- Sits between two 6005 ball bearings (25 × 47 × 12) on the wheel axle of an outdoor robot.
- When the axle is pressed in, the force must pass from one inner ring to the other and not through the balls. Allow 5 kN.
- Datum: the inboard bearing's outboard face. The other bearing begins 3.5 mm from it.
- Axle: 25.01 mm diameter through the whole gap.
- Housing: its land between the outer rings has a 42 mm bore and stands still, while this piece turns with the axle.
- The inner rings' flat faces end at about 32 mm diameter; seals begin just outside.
- Surroundings: bearing grease behind a lip seal.
- Quantity: 200 a year.

This is a plain ring, turned from bar, parted off and faced to 3.5 mm. Its length is what matters: too short, and the press loads the balls.

The bore is 25.2 mm, so the ring slips over the axle and centres well enough without a fit. A 1.9 mm wall gives 29 mm outside. That stays on the inner rings' flat faces, 1.5 mm short of their edge, and well clear of the standing land. The section is π/4 × (29² − 25.2²) = 162 mm², so 5 kN makes 31 MPa, which is little for any steel.

I choose 303 stainless because it cuts cleanly and needs no plating, which would add to the length just faced.

The model, in CadQuery:

```python
"""Axle spacer."""

import cadquery as cq

AXLE_BEARING = (25, 47, 12)  # 6005
AXLE_BEARING_Z = (0.5, 16)
SPACER_WALL, SPACER_PLAY = 2, 0.2  # of the spacers between inner rings
size = AXLE_BEARING
places = AXLE_BEARING_Z

spacer = (
    cq.Workplane("XY")
    .circle(size[0] / 2 + SPACER_WALL)
    .circle((size[0] + SPACER_PLAY) / 2)
    .extrude(places[1] - places[0] - size[2])
)

result = spacer
```
